Each swinging track arm ("flipper") of a rescue robot has an outer side plate, eight a year in all. It takes the swing torque from the hub, 140 N·m at most, and carries it along the arm to the tip.

Origin on the hub axis, x toward the tip, where the tip axle stands at x = 290 mm. Turning this eccentric axle tensions the belt: from there it moves the tip wheel up to 1.5 mm either way along x, and up to 1.5 mm toward +y. Behind the plate lies the hub's flange: a disc of 96 mm, a pilot 28 mm across and 3 mm long, and six M3 threads on a 38 mm circle. Belt guides have M3 threads at x = 65 to 225 in steps of 32, y = ±55. The tip axle's support has four on a 20 mm square round the tip.

A toothed belt runs 1 mm inside the plate. Its body lies 65.5 to 70.5 mm from the centre line and round both ends, with the teeth inward. The outside scrapes along walls and rubble.

Torque enters at one end of a long flat piece, so a sheet on edge suits it. Phenolic laminate, 3 mm thick, weighs about half as much as aluminium and is routed in one set-up. Its thickness also equals the pilot's length, so the hub ends flush.

With the load at the tip, bending at the first pair of guide screws is 140 × 225 / 290 = 109 N·m, or about 14 MPa across the 133 mm depth.

The ends are round, with a radius of 66.5 mm. The plate thus covers the belt's teeth and 1 mm of its body, which keeps the belt from running off, yet stays 4 mm below its back. At the ends of the tip wheel's travel these figures shift by up to 2.1 mm round the tip: at the least, the plate covers about 4 mm of the 5 mm teeth, which still holds the belt, and stays about 2 mm below its back.

The hub's 96 mm disc is bonded behind, at about 0.8 MPa at its rim, and the six screws keep it from peeling. Every screw hole is countersunk, so no head catches on a wall.

The model, in CadQuery:

```python
"""Flipper outer plate."""

from math import cos, radians, sin
import cadquery as cq

CLEARANCE = {2: 2.4, 2.5: 2.9, 3: 3.4, 4: 4.5, 5: 5.5, 6: 6.6}
FLIPPER_LENGTH = 290
SHEET = 3
FLIPPER_R = 66.5
ROW_Y, ROW_PITCH, ROW_SCREWS, TIP_SCREWS = 55, 32, 6, 20
HUB_PILOT, HUB_PCD = 28, 38


def sunk_radius(d):
    return 1.12 * d


def circle_of(pcd, count, start=0):
    return [(pcd / 2 * cos(a), pcd / 2 * sin(a)) for a in (radians(start + 360 * k / count) for k in range(count))]


def corners(length, width):
    return [(x * length / 2, y * width / 2) for x in (-1, 1) for y in (-1, 1)]


def moved_by(at, points):
    return [(at[0] + x, at[1] + y) for x, y in points]


def row_screws():
    return [(FLIPPER_LENGTH / 2 + (k - (ROW_SCREWS - 1) / 2) * ROW_PITCH, way * ROW_Y) for way in (-1, 1) for k in range(ROW_SCREWS)]


def tip_screws():
    return moved_by((FLIPPER_LENGTH, 0), corners(TIP_SCREWS, TIP_SCREWS))


pilot = HUB_PILOT
hub_screws = circle_of(HUB_PCD, 6)

p = (
    cq.Workplane("XY")
    .moveTo(FLIPPER_LENGTH / 2, 0)
    .slot2D(FLIPPER_LENGTH + 2 * FLIPPER_R, 2 * FLIPPER_R)
    .moveTo(0, 0)
    .circle(pilot / 2)
    .extrude(SHEET)
)

# Countersunk holes for ISO 10642 screws.
result = (
    p.faces(">Z")
    .workplane(origin=(0, 0, SHEET))
    .pushPoints(row_screws() + tip_screws() + hub_screws)
    .cskHole(CLEARANCE[3], 2 * sunk_radius(3), 90)
)
```
